Ten lines leave each end of a cable chain that rolls through 300 mm in a clean-room robot, and they must be gripped there so that the chain's motion goes no further. Measured across from the chain's middle they lie at -16.3 and 16.3 mm (2 mm leads), -13.1, -9.3, -5.5, -1.7, 9.3 and 13.1 mm (3.2 mm cables), and 2 and 5.6 mm (3 mm vacuum tubes, not to be pinched shut). The chain is 10 x 40 mm outside, and its end bracket is held by two M3 screws 11 mm to either side and 11 mm behind the row of lines; 400 are needed a year. Lines are changed singly in service.

Each line should push in from the side, so that one can be changed without threading the others out. Every line gets an eye of 0.9 times its diameter, which grips the sheath lightly and leaves a tube open, behind a mouth of 0.7 times, which it must be pressed through. With the given spacing about 0.9 mm of wall stays between the eyes.

Ten undercut eyes in three sizes would mean fine milling or a mould. Sintered PA12 forms them directly at 400 a year. The tongues bend at their tips, but where the mouth meets the eye each gives only about 0.1 mm before its 0.9 mm neck yields, so a 3.2 mm cable must itself flatten to about 2.4 mm to pass. Whether its sheath and screen bear that is to be tried on one comb before the rest are made; if they don't, the mouths must be widened to 0.8 times the diameter. The comb is 6 mm thick and 40 mm wide, as wide as the chain. Its back reaches 14.5 mm behind the row, where two 3.6 mm holes share the bracket's screws.

The part in CadQuery (millimetres):

```python
"""Cable comb. x = 0 is the row of lines; the chain's middle lies at y = CHAIN_Y, so the lanes' y is 3 mm more than their distance from it."""

import cadquery as cq

SIDES = (-1, 1)
CHAIN_OUT = (10, 40)
CHAIN_Y = 3
AXIS_CABLE, SENSOR_LEAD, AIR_TUBE = 3.2, 2, 3      # continuous-flex, and rated for 360 deg of twist a metre; a moving motor has one screened cable for its phases and one for its encoder
LANES = {"mapping": (-13.3, SENSOR_LEAD), "R1 motor": (-10.1, AXIS_CABLE), "R1 encoder": (-6.3, AXIS_CABLE), "R2 motor": (-2.5, AXIS_CABLE), "R2 encoder": (1.3, AXIS_CABLE),
         "tube 1": (5, AIR_TUBE), "tube 2": (8.6, AIR_TUBE), "T motor": (12.3, AXIS_CABLE), "T encoder": (16.1, AXIS_CABLE), "T home": (19.3, SENSOR_LEAD)}
COMB_X, COMB_Y, COMB_T = (-14.5, 4), [CHAIN_Y + s * CHAIN_OUT[1] / 2 for s in SIDES], 6
COMB_SCREWS = [(-11, CHAIN_Y + s * 11) for s in SIDES]


def eyes(body, lanes, mouth):
    """Each cable is pushed through a narrow mouth into an eye that grips its sheath."""
    for y, d in lanes:
        lane = cq.Workplane("XY", origin=(0, y, 0))
        body = body.cut(lane.circle(0.9 * d / 2).extrude(COMB_T))
        body = body.cut(lane.box(mouth, 0.7 * d, COMB_T, centered=(False, True, False)))
    return body


comb = (
    cq.Workplane("XY", origin=(COMB_X[0], COMB_Y[0], 0))
    .box(COMB_X[1] - COMB_X[0], COMB_Y[1] - COMB_Y[0], COMB_T, centered=False)
    .edges("|Z")
    .fillet(1.5)
)
comb = eyes(comb, LANES.values(), COMB_X[1])
comb = comb.cut(cq.Workplane("XY").pushPoints(COMB_SCREWS).circle(3.6 / 2).extrude(COMB_T))

result = comb
```
